Design the seat that carries a microscope on top of a pistol grip. Datum: the grip's top plane and the axis of the metal post inside the grip.

- Above: a horizontal cylinder, 50 mm across, with its axis 27.5 mm up. Under it, 15 mm in front of the post, hangs a 6.94 mm stud with a 5 mm waist from 0.9 mm above the datum to 2.3 mm below. The microscope must come off from the front with one small key.
- Below: the post ends 3.5 mm under the datum in a tenon 7.95 mm wide and 3 mm high, tapped M4. The grip is hollow under a roof about 3 mm thick. A slot 11.3 mm wide and 3.7 mm deep goes right through this roof and is open at the front.
- Room: 16.7 mm to each side and 25 mm forward. Moving parts pass 4.9 mm behind the post's axis.

A patient's head pushes the microscope rearward with 20 N, up to 70 mm above the cylinder's lowest line. 1,000 a year.

The seat has to fix the microscope's direction, so it is one milled piece of aluminium, painted outside. A saddle of 25 mm radius, about 31 mm wide and 29 mm long, holds the cylinder.

Below, an 11 mm tongue fills the grip's slot. Its rear reaches 2.5 mm further down and has an 8 mm slot for the post's tenon, so the two can't twist apart. An M4 screw goes down through an 8 mm counterbore. Its 2.2 mm head stays under the saddle, whose lowest line is 2.5 mm up.

The stud drops into a 7 mm hole, and an M3 set screw from the front enters its waist. The push tips the microscope about the saddle's rear edge: 20 x 70 / 19.7 = 71 N on the stud, which its shoulder can pass to the screw.

Outline, tongue and slot are cut from below, the saddle with a ball mill from above.

The part in FreeCAD (millimetres):

```python
"""Block. A saddle for the microscope; z = 0 is the top of the grip.

The axis of the grip's post, here called the spine, is at x = 0, y = 17.5; forward is -y.
"""

import FreeCAD as App
import Part
from FreeCAD import Vector

AXIS_Z = 179.5
CHASSIS_Y = 25
MORTISE_W = 8
MORTISE_DEPTH = 2.5
TOP_Z = 152
SPINE = 9.525
SPINE_Y = 17.5
BLOCK_W, BLOCK_YS, BLOCK_H, TONGUE_W, TONGUE_H = 32, (-7, 22.2), 7.8, 11, 3.5
HEEL_Y = 11  # behind this the tongue reaches down beside the spine
STUD_Y = 2.5
STUD_D = 7
STUD_SCREW_Z = -0.7
BODY_R = 25

BOTTOM_Z = -TONGUE_H - MORTISE_DEPTH


def mortise():
    """The slot for the spine's tenon, open to the rear."""
    start, end = SPINE_Y - SPINE / 2, CHASSIS_Y + 3
    r = MORTISE_W / 2
    left, right = Vector(-r, start, BOTTOM_Z), Vector(r, start, BOTTOM_Z)
    rear_left, rear_right = Vector(-r, end, BOTTOM_Z), Vector(r, end, BOTTOM_Z)
    wire = Part.Wire([
        Part.Arc(left, Vector(0, start - r, BOTTOM_Z), right).toShape(),
        Part.LineSegment(right, rear_right).toShape(),
        Part.LineSegment(rear_right, rear_left).toShape(),
        Part.LineSegment(rear_left, left).toShape(),
    ])
    return Part.Face(wire).extrude(Vector(0, 0, MORTISE_DEPTH))


def rounded_block(width, bottom, top):
    box = Part.makeBox(
        width, BLOCK_YS[1] - BLOCK_YS[0], top - bottom,
        Vector(-width / 2, BLOCK_YS[0], bottom),
    )
    upright = [e for e in box.Edges if e.BoundBox.ZLength > 1]
    return box.makeFillet(0.8, upright)


heel = Part.makeBox(
    BLOCK_W, BLOCK_W, MORTISE_DEPTH,
    Vector(-BLOCK_W / 2, HEEL_Y - BLOCK_W, BOTTOM_Z),
)
body = Part.makeCylinder(
    BODY_R, 60, Vector(0, -30, AXIS_Z - TOP_Z), Vector(0, 1, 0)
)
stud_hole = Part.makeCylinder(
    STUD_D / 2, BLOCK_H - BOTTOM_Z + 1, Vector(0, STUD_Y, BOTTOM_Z - 1)
)
spine_hole = Part.makeCylinder(
    4.5 / 2, BLOCK_H - BOTTOM_Z + 1, Vector(0, SPINE_Y, BOTTOM_Z - 1)
)
spine_counterbore = Part.makeCylinder(8 / 2, BLOCK_H, Vector(0, SPINE_Y, 0))
stud_screw = Part.makeCylinder(
    3 / 2, STUD_Y - BLOCK_YS[0] + 1, Vector(0, STUD_Y, STUD_SCREW_Z), Vector(0, -1, 0)
)

block = rounded_block(BLOCK_W, 0, BLOCK_H).fuse(rounded_block(TONGUE_W, BOTTOM_Z, 0))
block = block.removeSplitter()
for tool in (
    mortise(),
    heel,
    body,
    stud_hole,
    spine_hole,
    spine_counterbore,
    stud_screw,
):
    block = block.cut(tool)

result = block.removeSplitter()
Part.show(result)
```
